Between the two stacks of a survey robot's scissor lift, a tray carries a 0.4 kg camera on top and a 0.12 kg height sensor below, and covers the wiring. In mm, with x from the nose, y to the right of the centre line and z from the floor: four M4 posts end at z 296, at x 190.6 and 490, y ±66; equipment boxes stand at x 180 and 522, screw heads of the lift come in to y ±79.7, its crosshead, 171 wide, slides along x below the tray with its top at z 220, and its lowest cross rods pass at z 315. The camera has a 1/4-inch screw at x 292, y 18 and its plugs pass at x 364, y 0; the sensor's wire rises at x 443, y -31, with M4 screws 15 either side of it along x at y -36. Three trays are needed a year.

About half a kilogram rests on a span of 300 mm between the posts. A flat 1.5 mm sheet would drum, so I fold both long edges down. The skirts reach z 224, which makes them deep stiffeners and hides the wiring. The crosshead passes 4 mm under them, so they can't go much deeper. Aluminium 5052-H32, laser-cut with two bends and painted black, needs no tooling.

The tray is 336 mm long, 3 mm clear of either box, and 150 mm wide, which leaves 4.7 mm to the lift's screw heads. Its top lies at 297.5 mm, 17.5 mm under the cross rods.

Holes follow the fittings:

- 5 mm for the post screws, with some room for the posts' positions;
- 7 mm for the camera's screw, and 7 mm for the sensor's eyelet;
- 16 mm for the camera's plugs, and a second 16 mm hole near the rear end, closed with a plug.

Both ends stay open, so the harness runs straight through.

The part in CadQuery (millimetres):

```python
"""Tray."""

import math
import cadquery as cq

CLEAR = {3: 3.4, 4: 4.5, 5: 5.5, 6: 6.6}
COVER_HOLE = 5  # for the M4 screws into the posts
COVER_T = 1.5
FRONT_BOX_Z = 296
PLUG_PORT_D = 16
TRAY_X0, TRAY_X1, TRAY_HALF, TRAY_SKIRT_Z = 183, 519, 75, 224
LINK_L = 300
LINK_ANGLE = 12
SPAN = LINK_L * math.cos(math.radians(LINK_ANGLE))
FIXED_X = 506
SLIDER_X = FIXED_X - SPAN
CROSSHEAD_T = 32
LOW_STOP_X = SLIDER_X - CROSSHEAD_T / 2
SUPPORT_T = 12
SUPPORT_X = LOW_STOP_X - SUPPORT_T
POST_XS = (SUPPORT_X + SUPPORT_T / 2, 490)
POSTS = [(x, s * 66) for x in POST_XS for s in (-1, 1)]
CAMERA_X = 292
CAMERA_Y = 18
CAMERA_PORT_X = 364
DRAW_WIRE = (443, -31)
DRAW_WIRE_HOLE = 7
SENSOR_Y = -5
SENSOR_SCREW_X = 15
TRIPOD_CLEAR = 7
BLANK_AT, BLANK_D = (505, 6), 16
SIDES = (-1, 1)  # left, right


def channel(half, top, r):
    """A solid bar as long as the tray, from the skirt's edge up to top, with its upper long edges rounded."""
    return (
        cq.Workplane("XY", origin=(TRAY_X0, 0, TRAY_SKIRT_Z))
        .box(TRAY_X1 - TRAY_X0, 2 * half, top - TRAY_SKIRT_Z, centered=(False, True, False))
        .edges("|X and >Z")
        .fillet(r)
    )


SENSOR_SCREWS = [(DRAW_WIRE[0] + a * SENSOR_SCREW_X, DRAW_WIRE[1] + SENSOR_Y) for a in SIDES]

t, k = COVER_T, 2 * COVER_T
top = FRONT_BOX_Z + t
tray = channel(TRAY_HALF, top, k).cut(channel(TRAY_HALF - t, FRONT_BOX_Z, t))
tray = (
    tray.faces(">Z")
    .workplane(origin=(0, 0, top))
    .pushPoints(POSTS)
    .hole(COVER_HOLE, t)
    .pushPoints([(CAMERA_X, CAMERA_Y)])
    .hole(TRIPOD_CLEAR, t)
    .pushPoints([DRAW_WIRE])
    .hole(DRAW_WIRE_HOLE, t)
    .pushPoints(SENSOR_SCREWS)
    .hole(CLEAR[4], t)
    .pushPoints([(CAMERA_PORT_X, 0)])
    .hole(PLUG_PORT_D, t)
    .pushPoints([BLANK_AT])
    .hole(BLANK_D, t)
)

result = tray
```
